Please design the piece that keeps a small brushed motor down in its seat on a toy quadcopter. There are four per aircraft, 800,000 a year, and they go on by hand without tools.

Heights are from the ground, radii from the motor's axis. The can is 7 mm across with its top at z 32.3; a 2.4 mm boss rises to 32.7, then a 0.8 mm shaft. A propeller hub, 4.2 mm across, turns from z 33.3 upward. The seat is a round cup of 4.5 mm radius, top at z 25.3. It has three barbs at 0, 120 and 240 degrees, 3.4 mm wide, out to 5.05 mm radius, with flat undersides at z 22.5 and sloping tops. Struts leave the cup at 60, 180 and 300 degrees, below z 23.9 at its wall.

Thrust lifts the motor with 0.24 N; crashes jerk its 2.7 g harder. At full throttle the winding sheds 2.6 W.

The cap has to snap over three barbs, hold the can's top and let heat out. Polypropylene suits the snaps because it stretches without cracking.

A 0.8 mm roof rests on the can at z 32.3 and stops at 33.1, 0.2 mm under the propeller's hub. Its 4.8 mm hole clears the motor's boss and shaft. The wall's 7.2 mm bore slips over the can, and its lower edge meets the cup's top.

Three loops, 6 mm wide, hang down between the struts to z 21.1. Each has a 1.2 mm high bar that springs over its barb by 0.35 mm and then lies 0.2 mm under it. The eye is about 3.8 mm wide there for the 3.4 mm barb.

Three windows, 2.8 mm wide, bare the can above the struts. They run out through the top edge, so the mould forms them, like the loops' eyes, from above and needs no slides.

The part in CadQuery (millimetres):

```python
"""Motor cap."""

import math
import cadquery as cq

DRAFT = 0.7
PLAY = 0.2
STRUT_ANGLES = (60, 180, 300)  # from the outward direction
MOTOR_D = 7
MOTOR_L = 16
MOTOR_Z = 16.3
CUP_TOP = 25.3
BARB_Z = 22.5
BARB_W = 3.4
CAP_TOP, CAP_HOLE_D, LOOP_IN, LOOP_Z, LOOP_W, LOOP_R, WINDOW_W, WINDOW_Z = 33.1, 4.8, 4.7, 21.1, 6, 5.5, 2.8, 26.6


def lean(height):
    """What a drafted wall moves over that height."""
    return abs(height) * math.tan(math.radians(DRAFT))


def both_sides(points):
    """A closed outline from its right half."""
    return [*points, *[(-x, y) for x, y in reversed(points)]]


def turned(*points):
    """A body of revolution about Z from corners (r, z)."""
    return cq.Workplane("XZ").polyline(points).close().revolve(360, (0, 0), (0, 1))


def cap_window():
    """A window in the cap's side, open toward the top so that the mould needs no slide."""
    half = WINDOW_W / 2
    return (
        cq.Workplane("YZ")
        .workplane(offset=3.2)
        .polyline(both_sides([(half + lean(8), CAP_TOP + 1), (half, WINDOW_Z)]))
        .close()
        .extrude(3)
        .edges("|X")
        .edges("<Z")
        .fillet(1.1)
    )


def make_motor_cap():
    bore, roof = (MOTOR_D + PLAY) / 2, MOTOR_Z + MOTOR_L
    cap = (
        turned((CAP_HOLE_D / 2, roof), (bore, roof), (bore + lean(roof - CUP_TOP), CUP_TOP + 0.3), (bore + 0.3, CUP_TOP),
               (LOOP_IN, CUP_TOP), (LOOP_IN - lean(CAP_TOP - CUP_TOP), CAP_TOP), (CAP_HOLE_D / 2, CAP_TOP))
        .faces(">Z")
        .edges(cq.selectors.RadiusNthSelector(-1))
        .fillet(0.6)
    )

    # three snap loops between the struts
    loop_outline = (
        cq.Workplane("YZ")
        .polyline(both_sides([(LOOP_W / 2 - 0.1, 29), (LOOP_W / 2, LOOP_Z - 0.1)]))
        .close()
        .extrude(7)
        .edges("|X")
        .edges("<Z")
        .fillet(1)
    )
    barb_slot = (
        cq.Workplane("XY", origin=(LOOP_IN, 0, CAP_TOP))
        .workplane(invert=True)
        .rect(6, BARB_W + 0.65)
        .extrude(CAP_TOP - (BARB_Z - PLAY), taper=DRAFT)
    )
    loop = (
        turned((LOOP_IN + 0.25, LOOP_Z), (LOOP_R, LOOP_Z), (LOOP_R - 0.1, CUP_TOP + 0.7), (4.4, 28.6), (4.4, CUP_TOP), (LOOP_IN, CUP_TOP), (LOOP_IN, LOOP_Z + 0.7))
        .intersect(loop_outline)
        .cut(barb_slot)
    )
    for angle in (0, 120, 240):
        cap = cap.union(loop.rotate((0, 0, 0), (0, 0, 1), angle))

    window = cap_window()
    for angle in STRUT_ANGLES:
        cap = cap.cut(window.rotate((0, 0, 0), (0, 0, 1), angle))
    return cap


result = make_motor_cap()
```
